A loop-faced strap closes a gun cradle and needs something to grip on the cradle's outside.
- The cradle's back is a half circle of 59 mm outside radius. Its free leg runs straight forward 56 mm from the centre of the curve.
- A vinyl cap covers the last 23.5 mm of that leg and stands 1.5 mm proud. The strap comes over it and must run on without a step.
- The strap is 25 mm wide. Over an empty cradle its gripping length ends 150 degrees round the back, measured from the free leg.
- Round the deepest case the strap's end draws back by 123 mm. It must still hold a pull of 75 N along its length, yet open by hand.
- Surface: powder-coated aluminium, often wet.
- 4,000 a year.

Adhesive hook tape suits the job: it resists a pull along its face but peels open from the end. It is cut on a steel rule as a plain strip, 25 mm wide like the strap, and needs no holes in the cradle.

The patch starts where the cap ends, with 32.5 mm on the straight leg, and follows the back for 150 degrees. That makes about 191 mm along its outer face. When the deepest case draws the strap back by 123 mm, some 68 mm still overlap, or 17 cm². At an assumed 7 N/cm² they hold about 119 N against the 75 N asked for. Wet and muddy tape may hold less, so this is to be tested.

The tape is 1.5 mm thick, flush with the cap, so that the strap lies flat from one to the other and grips from the patch's first edge.

The model, in CadQuery:

```python
"""Hook patch. From the tip cover round the back of the cradle."""

import math

import cadquery as cq

SKIN = 1.5
STRAP_W = 25
STRAP_WRAP = 150
CRADLE_R = 59
OUTER_LEG = 56
COVER_L = 25
PATCH_LEG = OUTER_LEG + SKIN - COVER_L  # what the tip cover leaves of the outer leg
PATCH_T = SKIN  # hook tape under the strap's tail, flush with the tip cover


def polar(radius, degrees):
    angle = math.radians(degrees)
    return (radius * math.cos(angle), radius * math.sin(angle))


patch = (
    cq.Workplane("XY")
    .moveTo(CRADLE_R, -PATCH_LEG)
    .lineTo(CRADLE_R, 0)
    .threePointArc(polar(CRADLE_R, STRAP_WRAP / 2), polar(CRADLE_R, STRAP_WRAP))
    .lineTo(*polar(CRADLE_R + PATCH_T, STRAP_WRAP))
    .threePointArc(polar(CRADLE_R + PATCH_T, STRAP_WRAP / 2), (CRADLE_R + PATCH_T, 0))
    .lineTo(CRADLE_R + PATCH_T, -PATCH_LEG)
    .close()
    .extrude(STRAP_W / 2, both=True)
)

result = patch
```
